A cable hose ends beside a robot's wrist, and needs a firm place for its clamp. Two hexagon spacers with M10 threads stand there, 64 mm apart, and their end faces lie in one plane. Take the point midway between them as the datum, with y along their line. The clamp's foot has two M8 screws, at x 43, y −48 and x 65, y −35, which reach 8 mm beyond the foot. It holds the hose 50 mm above the mounting face. A spring pulls on the hose with up to 165 N, and the wrist swings all day. It is indoors and sometimes damp; 300 are needed yearly.

Spacers and clamp share one plane, so a flat plate joins them. It is laser-cut from mild steel and zinc plated against damp.

Two 11 mm holes take the M10 screws. The clamp's M8 holes are tapped through the plate, whose 8 mm thickness is just what its screws reach, so nothing sticks out behind.

The hose pulls 54 mm above the middle of the plate: 165 × 0.054 = 9 Nm. At the nearer spacer about 90 mm of width remains beside the hole, which gives 9,000 / (90 × 8² / 6) = 9 MPa. The thread therefore sets the thickness, and the plate is stiff enough not to shake.

The outline is a strip along the two spacers that widens toward the clamp. All its corners are rounded, since the hose and the fitter's hands come close.

The part in build123d (millimetres):

```python
"""Hose bracket, drawn where it sits on the wrist. The point midway between the spacers' end faces lies at X 195, Y 234, Z 0;
from there the brief's x runs along X and its y along -Z. The plate lies on the spacers at Y 234 and carries the clamp at Y 242."""

import math
from typing import NamedTuple
from build123d import *

PITCH = {3: 0.5, 4: 0.7, 5: 0.8, 6: 1, 8: 1.25, 10: 1.5, 12: 1.75, 16: 2, 20: 2.5, 24: 3}  # ISO 261
FINE_PITCH = {10: 1, 12: 1.5, 16: 1.5, 20: 1.5, 24: 1.5}  # of plugs, oil fittings and cable glands
CLEARANCE = {3: 3.4, 4: 4.5, 5: 5.5, 6: 6.6, 8: 9, 10: 11, 12: 13.5, 16: 17.5, 20: 22, 24: 25}  # ISO 273
CAP_HEAD = {3: (5.5, 2.5), 4: (7, 3), 5: (8.5, 4), 6: (10, 5), 8: (13, 6), 10: (16, 8), 12: (18, 10), 16: (24, 14), 20: (30, 17)}  # ISO 4762: head, key
WASHERS = {8: (15, 1.6), 12: (20, 2), 16: (28, 2.5)}  # ISO 7092, 300 HV, under heads that bear on aluminium or on a slot
STOCK = 3
LEAD = 1
EDGE = 0.5
CORNER = 10
AXES = {"+X": ((1, 0, 0), (0, 1, 0)), "-X": ((-1, 0, 0), (0, 1, 0)), "+Y": ((0, 1, 0), (1, 0, 0)),
        "-Y": ((0, -1, 0), (1, 0, 0)), "+Z": ((0, 0, 1), (1, 0, 0)), "-Z": ((0, 0, -1), (1, 0, 0))}


def facing(way, x=0, y=0, z=0, turn=0):
    """The plane through x, y, z that looks that way, turned about its normal."""
    normal, across = AXES[way]
    return Plane(Plane((x, y, z), across, normal).location * Rot(0, 0, turn))


def beside(plane, u, v, turn=0):
    return Plane(plane.location * Pos(u, v) * Rot(0, 0, turn))


def oblong(x0, x1, y0, y1, r=0):
    return [(x0, y0, r), (x1, y0, r), (x1, y1, r), (x0, y1, r)]


class Holes(NamedTuple):
    """Holes that go down from a plane. kind: drill, tap, ream, sink (a counterbore), or bore (the last cut of a seat). relief: how far the drill goes past the reamer."""
    plane: Plane
    points: list
    d: float
    depth: float
    kind: str = "drill"
    countersink: float = 0
    relief: float = 0
    fine: bool = False

    @property
    def pitch(self):
        return (FINE_PITCH if self.fine else PITCH)[self.d]

    @property
    def drilled(self):
        """The drill's diameter, and the depth of its full diameter."""
        if self.kind == "tap":
            return self.d - self.pitch, self.depth + 2 * self.pitch
        return self.d - (0 if self.kind != "ream" else 0.25 if self.d > 13 else 0.15), self.depth + self.relief

    @property
    def places(self):
        return [self.plane.location * Pos(*p) for p in self.points]


class Seat(NamedTuple):
    """A round face, recess or bore, machined from height down to its floor, between inner and d. mouth: where its lead-in lies."""
    floor: Plane
    d: float
    height: float = STOCK
    inner: float = 0
    mouth: float = 0


class Undercut(NamedTuple):
    """A groove or back face, cut by a disc cutter that goes in through a bore."""
    floor: Plane
    d: float
    height: float
    bore: float


class Pad(NamedTuple):
    """An oblong face or pocket, machined from height down to its floor."""
    floor: Plane
    w: float
    h: float
    height: float = STOCK


class Bolts(NamedTuple):
    """A pattern of screws: their heads bear on seat, and their thread begins grip below it."""
    seat: Plane
    points: list
    d: float
    length: float
    grip: float
    head: str = "Screw"
    washers: bool = False

    def at(self, place):
        return self._replace(seat=Plane(place * self.seat.location))

    def clear(self, sink=0):
        across, under = WASHERS[self.d] if self.washers else (CAP_HEAD[self.d][0] + 1, 0)
        sinks = [Holes(self.seat.offset(sink), self.points, across + 1, sink + under, "sink")] if sink else []
        return sinks + [Holes(self.seat.offset(-under), self.points, CLEARANCE[self.d], self.grip - under + 1)]

    def tapped(self, through=0):
        return [Holes(self.seat.offset(-self.grip), self.points, self.d, (through or self.length - self.grip) + 2 * PITCH[self.d], "tap")]

    @property
    def places(self):
        return [self.seat.location * Pos(*p) for p in self.points]


class Sheet(NamedTuple):
    """A piece of sheet, in the flat. holes: x, y, d. bends: two points and an angle; what lies left of the line folds."""
    t: float
    outline: list
    holes: list = ()
    bends: list = ()
    windows: list = ()
    place: Plane = Plane.XY


BEND_R, BEND_K = 1.5, 0.43  # inner radius in thicknesses, and the neutral fibre


def allowance(t, angle):
    return math.radians(abs(angle)) * (BEND_R + BEND_K) * t


HOLDER_FOOT = 12
HOLDER_BOLTS = Bolts(facing("+Z", z=HOLDER_FOOT), [(40, 0), (66, 0)], 8, 25, HOLDER_FOOT)
POST_T = 8
TAB_T = 2
SPACER_LENGTH = 100
SPACER_STUD = 16
SPACER_SEATS = Holes(facing("+Y", 195, 132), [(0, -32), (0, 32)], 10, SPACER_STUD + 1, "tap")
BRACKET_BOLTS = Bolts(SPACER_SEATS.plane.offset(TAB_T + SPACER_LENGTH + POST_T), SPACER_SEATS.points, 10, 25, POST_T)
BRACKET = [(-18, 50, 12), (-18, -74, 12), (4, -94, 12), (86, -36, 10), (70, -4, 20), (18, 50, 12)]
BELL_HOLDER = beside(BRACKET_BOLTS.seat, 8, -68, 30).location


def outline(plane, corners):
    """A closed sketch through corners (u, v) or (u, v, radius); a number gives a circle of that diameter."""
    if not isinstance(corners, list):
        return Face(Wire.make_circle(corners / 2, plane))
    if sum(a[0] * b[1] - a[1] * b[0] for a, b in zip(corners, corners[1:] + corners[:1])) < 0:
        corners = corners[::-1]
    points, bends = [Vector(c[0], c[1]) for c in corners], []
    for k, (p, corner) in enumerate(zip(points, corners)):
        r = corner[2] if len(corner) > 2 else 0
        a, b = (points[k - 1] - p).normalized(), (points[(k + 1) % len(points)] - p).normalized()
        half = math.acos(max(-1, a.dot(b))) / 2
        bends.append([p + a * (r / math.tan(half)), p + (a + b).normalized() * (r / math.sin(half) - r), p + b * (r / math.tan(half))] if r else [p])
    edges = []
    for bend, following in zip(bends, bends[1:] + bends[:1]):
        if len(bend) > 1:
            edges.append(Edge.make_three_point_arc(*bend))
        if (following[0] - bend[-1]).length > 1e-6:
            edges.append(Edge.make_line(bend[-1], following[0]))
    return Face(Wire(edges)).transform_shape(plane.reverse_transform)


def profile(plane, corners):
    """The half section (radius, height above the plane) of a round body, and its axis."""
    return outline(Plane(plane.origin, plane.x_dir, -plane.y_dir), corners), Axis(plane.origin, plane.z_dir)


def cuts(*features):
    """What the tools take away for these Holes, Seats, Undercuts and Pads."""
    solids = []
    for f in features:
        if isinstance(f, Pad):
            solids.append(Solid.extrude(outline(f.floor, oblong(-f.w / 2, f.w / 2, -f.h / 2, f.h / 2, CORNER)), f.floor.z_dir * f.height))
            continue
        if isinstance(f, Undercut):
            half, planes = oblong(0, f.d / 2, 0, f.height), [f.floor]
        elif isinstance(f, Seat):
            r, top = f.d / 2, max(f.height, f.mouth + EDGE)
            wall = [(r, f.mouth - LEAD), (r + LEAD, f.mouth), (r + LEAD, top)] if f.mouth else [(r, top)]
            half, planes = [(f.inner / 2, 0), (r, 0), *wall, (f.inner / 2, top)], [f.floor]
        else:
            core, deep = f.drilled
            point = 0 if f.kind in ("sink", "bore") else core / 2 / math.tan(math.radians(59))
            mouth = [(f.countersink / 2, 0), (f.d / 2, (f.d - f.countersink) / 2)] if f.countersink else [(f.d / 2, 0)]
            below = [(core / 2, -f.depth), (core / 2, -deep)] if deep > f.depth else []
            half, planes = [(0, 0), *mouth, (f.d / 2, -f.depth), *below, (0, -deep - point)], [Plane(p) for p in f.places]
        solids += [Solid.revolve(face, 360, axis) for face, axis in (profile(plane, half) for plane in planes)]
    return solids


def flat_of(sheet):
    with BuildSketch() as flat:
        add(outline(Plane.XY, sheet.outline))
        for opening in [outline(beside(Plane.XY, x, y), d) for x, y, d in sheet.holes] + [outline(Plane.XY, w) for w in sheet.windows]:
            add(opening, mode=Mode.SUBTRACT)
    return flat.sketch.face()


def folded(sheet):
    """The flat, folded bend by bend from its far ends toward the face that stays flat."""
    with BuildPart() as piece:
        extrude(flat_of(sheet), sheet.t)
        for a, b, angle in sheet.bends:
            along, width = (Vector(b) - Vector(a)).normalized(), allowance(sheet.t, angle)
            left = Vector(0, 0, 1).cross(along)
            root = Plane(Vector(a) - left * (width / 2), along, left)
            hinge = Axis(root.origin + Vector(0, 0, sheet.t * (BEND_R + 1 if angle > 0 else -BEND_R)), along * math.copysign(1, angle))
            tab = split(bisect_by=root, mode=Mode.PRIVATE).solids().sort_by_distance((Vector(a) + Vector(b)) / 2)[0]
            add(tab, mode=Mode.SUBTRACT)
            revolve(tab.faces().sort_by(Axis(root.origin, left))[0], hinge, abs(angle))
            add(tab.split(root.offset(width)).translate(-left * width).rotate(hinge, abs(angle)))
    with BuildPart() as placed:
        add(piece.part.transform_shape(sheet.place.reverse_transform))
    return placed.part


def across(x, half, angle):
    return (x, half), (x, -half), angle


BRACKET_SHEET = Sheet(POST_T, BRACKET, [(*p, CLEARANCE[BRACKET_BOLTS.d]) for p in BRACKET_BOLTS.points], place=BRACKET_BOLTS.seat.offset(-POST_T))
BRACKET_HOLES = HOLDER_BOLTS.at(BELL_HOLDER).tapped(POST_T)
blank = folded(BRACKET_SHEET)
work = {"holes": BRACKET_HOLES}

with BuildPart() as piece:
    add(blank)
    for features in work.values():
        add(cuts(*features), mode=Mode.SUBTRACT)

result = piece.part
```
